On a welding robot's swivel axis, a servo motor drives a 54-tooth spur gear of module 2 through this pinion, with 75 mm between the axes. Measured from the motor's flange, the gear's teeth lie from 29 to 43 mm, while the 19 mm motor shaft has a shoulder at 6 mm, ends at 35 mm, and carries a 6 mm wide key and an M6 thread in its end. The motor gives 4.8 N m, 14.3 N m at peak, and turns at up to 3,600 rpm in both directions in grease; the pinion must pass a 62 mm opening with the motor, the mesh may have about 0.1 mm of play, and 400 a year are needed at a cost that leaves no room for grinding flanks.

A centre distance of 75 mm at module 2 gives 75 teeth in all, so the pinion has 21. Its tip diameter is 46 mm, which passes the opening. At peak the teeth carry 14.3 / 0.021 = 680 N.

Hardening after cutting would distort flanks that nobody grinds. I therefore use 42CrMo4 bought tempered to about 30 HRC, and hob it last, on an arbor in the ground bore. Flank pressure is estimated at 680 MPa against about 770 endured, which is close and needs a test. Each tooth is thinned by 0.05 mm, half of the mesh's play.

The teeth are 16 mm wide and overlap the gear by 1 mm at each side. They reach past the shaft's end, so a 26 mm recess there takes a washer and the M6 screw. A floor at 35 mm, level with the shaft's end, would let the washer bear on the shaft and leave the pinion loose along it. The recess's floor therefore lies at 35.5 mm, and the keyway ends there too, so that the screw clamps the pinion against the shaft's shoulder. The hub is 36 mm, just under the 37 mm root circle, so the hob runs out freely over it. The keyway is broached.

The part in FreeCAD (millimetres):

```python
"""Swivel pinion."""

import math
import FreeCAD as App
import Part
from FreeCAD import Vector

SHAFT = 19
REACH = 35
NOSE = 5  # height of the pilot
BACKLASH = 0.025  # of the module, off each tooth of both gears: 0.1 mm of play at the mesh
KEY_WIDTH = 6
KEY_PROUD = 2.8  # depth of the keyway in the hub
J1_MODULE = 2
J1_PINION = 21
J1_MOTOR_Z = 154
J1_GEAR_Z = 111
J1_GEAR_W = 14
ROOT = 0.6  # radius at the shoulders of tempered pieces
EDGE = 0.4  # chamfer on every square outside edge


def polar(r, degrees):
    return Vector(r * math.cos(math.radians(degrees)), r * math.sin(math.radians(degrees)), 0)


def turned(lower, middle, upper):
    """The solid of a half section (r, z) about z; an arc through middle joins its lower and upper points."""
    lower = [Vector(r, 0, z) for r, z in lower]
    upper = [Vector(r, 0, z) for r, z in upper]
    arc = Part.Arc(lower[-1], Vector(middle[0], 0, middle[1]), upper[0]).toShape()
    wire = Part.Wire(Part.makePolygon(lower).Edges + [arc] + Part.makePolygon(upper + [lower[0]]).Edges)
    return Part.Face(wire).revolve(Vector(0, 0, 0), Vector(0, 0, 1), 360)


def half_tooth(teeth, r, thinned):
    """Half the angle of an involute tooth of 20 degrees and module 1, at radius r."""
    alpha = math.radians(20)
    roll = math.acos(min(teeth / 2 * math.cos(alpha) / r, 1))
    return (math.pi / 2 - thinned) / teeth + math.tan(alpha) - alpha - math.tan(roll) + roll


def gear_outline(module, teeth):
    """One tooth points along +x."""
    pitch = module * teeth / 2
    base, root, tip = pitch * math.cos(math.radians(20)), pitch - 1.25 * module, pitch + module

    def half(r):
        return math.degrees(half_tooth(teeth, r / module, BACKLASH))

    def flank(a, side):
        curve = Part.BSplineCurve()
        curve.interpolate([polar(r, a + side * half(r)) for r in radii])
        return curve.toShape()

    def foot_line(a, side):
        angle = a + side * half(foot)
        return Part.LineSegment(polar(root, angle), polar(foot, angle)).toShape()

    foot, step, edges = max(base, root), 360 / teeth, []
    radii = [foot + (tip - foot) * k / 5 for k in range(6)]
    for a in (step * k for k in range(teeth)):
        if foot > root:
            edges.append(foot_line(a, -1))
        edges.append(flank(a, -1))
        edges.append(Part.Arc(polar(tip, a - half(tip)), polar(tip, a), polar(tip, a + half(tip))).toShape())
        edges.append(flank(a, 1))
        if foot > root:
            edges.append(foot_line(a, 1))
        edges.append(Part.Arc(polar(root, a + half(foot)), polar(root, a + step / 2), polar(root, a + step - half(foot))).toShape())
    return Part.Face(Part.Wire(edges))


COLLAR = NOSE + 1  # shoulder of the large motors' shafts
LOW = J1_MOTOR_Z - (J1_GEAR_Z + J1_GEAR_W) - 1  # of the teeth, in the motor's frame
HIGH = J1_MOTOR_Z - J1_GEAR_Z + 1
TIP = J1_MODULE * (J1_PINION / 2 + 1)
PINION_FLOOR = REACH + 0.5  # of the recess; past the shaft's end, so that the washer bears on the pinion
HUB = 18
RECESS = 13
BORE = SHAFT / 2
CREST = ROOT * (1 - math.sqrt(0.5))  # from a shoulder's corner to the middle of its arc, along r and z

# The seam of the blank lies at -x, in a gap between teeth
blank = turned(
    [(0, COLLAR), (HUB - EDGE, COLLAR), (HUB, COLLAR + EDGE), (HUB, LOW - ROOT)],
    (HUB + CREST, LOW - CREST),
    [(HUB + ROOT, LOW), (TIP - EDGE, LOW), (TIP, LOW + EDGE), (TIP, HIGH - EDGE), (TIP - EDGE, HIGH), (0, HIGH)],
).rotated(Vector(0, 0, 0), Vector(0, 0, 1), 180)

# The seam of the bore lies at +x, in the keyway
bore = turned(
    [(0, COLLAR), (BORE + EDGE, COLLAR), (BORE, COLLAR + EDGE), (BORE, PINION_FLOOR - EDGE), (BORE + EDGE, PINION_FLOOR), (RECESS - ROOT, PINION_FLOOR)],
    (RECESS - CREST, PINION_FLOOR + CREST),
    [(RECESS, PINION_FLOOR + ROOT), (RECESS, HIGH - EDGE), (RECESS + EDGE, HIGH), (0, HIGH)],
)

# Gaps between the teeth
gear = gear_outline(J1_MODULE, J1_PINION).extrude(Vector(0, 0, HIGH - LOW))
gear.translate(Vector(0, 0, LOW))
gaps = Part.makeCylinder(TIP + 1, HIGH - LOW, Vector(0, 0, LOW)).cut(gear)

keyway = Part.makeBox(BORE + KEY_PROUD, KEY_WIDTH, PINION_FLOOR - COLLAR, Vector(0, -KEY_WIDTH / 2, COLLAR))

pinion = blank.cut(bore).cut(gaps).cut(keyway)

result = pinion
Part.show(result)
```
